- Gives a screw thread to the open top of a frame's rear upright. The top rear rail is screwed down there after a large vessel has been craned in, and must come off again if the vessel does.
- The upright is square tube, 35 outside and 31 inside, with inner corners of radius 1. The rail lies flat on its end.
- The rail's lower wall is 2 thick. An M8 x 16 cap screw passes through it.
- Measured from the tube's axis, the screw stands 7 toward the furnace's middle and 7 toward the rear. Left and right uprights are therefore opposite hands.
- The rail carries less than 20 kg of sheet covers. The screw mainly clamps.
- The frame is welded, so the holes of rail and upright do not line up exactly by themselves.
- Two per furnace, 120 a year.

The tube's end is open just where the screw comes down, so there is nothing to tap. A block welded into the bore supplies the thread.

I laser cut it from 12.7 plate in S235, which welds readily. The screw reaches 14 below the rail's wall and so uses the full 12.7, or 1.6 diameters of thread. At 29.8 square it has 0.6 a side in the nominal 31 bore, and its corners of radius 3 clear the tube's. A close fit of 30.8 would not always go in: with the tube 0.5 under size and its walls 0.2 over, the bore is only 30.1. The tube's own weld seam stands up inside it too, and is filed off over the top 13.

The hole sits 7 off centre in both directions. That makes the plug symmetrical about its diagonal, so a quarter turn suits it to the other upright and one shape does for both. Between thread and edge 3.9 of metal remains, or 1.9 at the very top, where the edge is chamfered for the weld.

It is welded in and ground flush, or the rail would rock on the bead. With a square top edge the grinding would take most of the weld with it, so the edge has a chamfer of 2 all round, for the weld to lie in. Drilling and tapping come last, through the rail's own holes, which takes out the welding error. The thread is masked for coating.

CAD program (CadQuery, mm):

```python
"""Post plug."""

import cadquery as cq

PLATE_13 = 12.7
TUBE, TUBE_R = 35, 3
TUBE_WALL = 2
POST_PLUG = TUBE - 2 * TUBE_WALL - 1.2  # enters the tightest tube
PLUG_CHAMFER = 2  # the weld lies in it and is ground flush
RAIL_BOLT_EDGE = 10.5
POST_PLUG_HOLE = (RAIL_BOLT_EDGE - TUBE / 2,) * 2

plug = (
    cq.Workplane("XY")
    .rect(POST_PLUG, POST_PLUG)
    .extrude(-PLATE_13)
    .edges("|Z")
    .fillet(TUBE_R)
    .faces(">Z")
    .edges()
    .chamfer(PLUG_CHAMFER)
    .cut(
        cq.Workplane("XY")
        .center(*POST_PLUG_HOLE)
        .circle(8 / 2)  # M8
        .extrude(-PLATE_13)
    )
)

result = plug
```
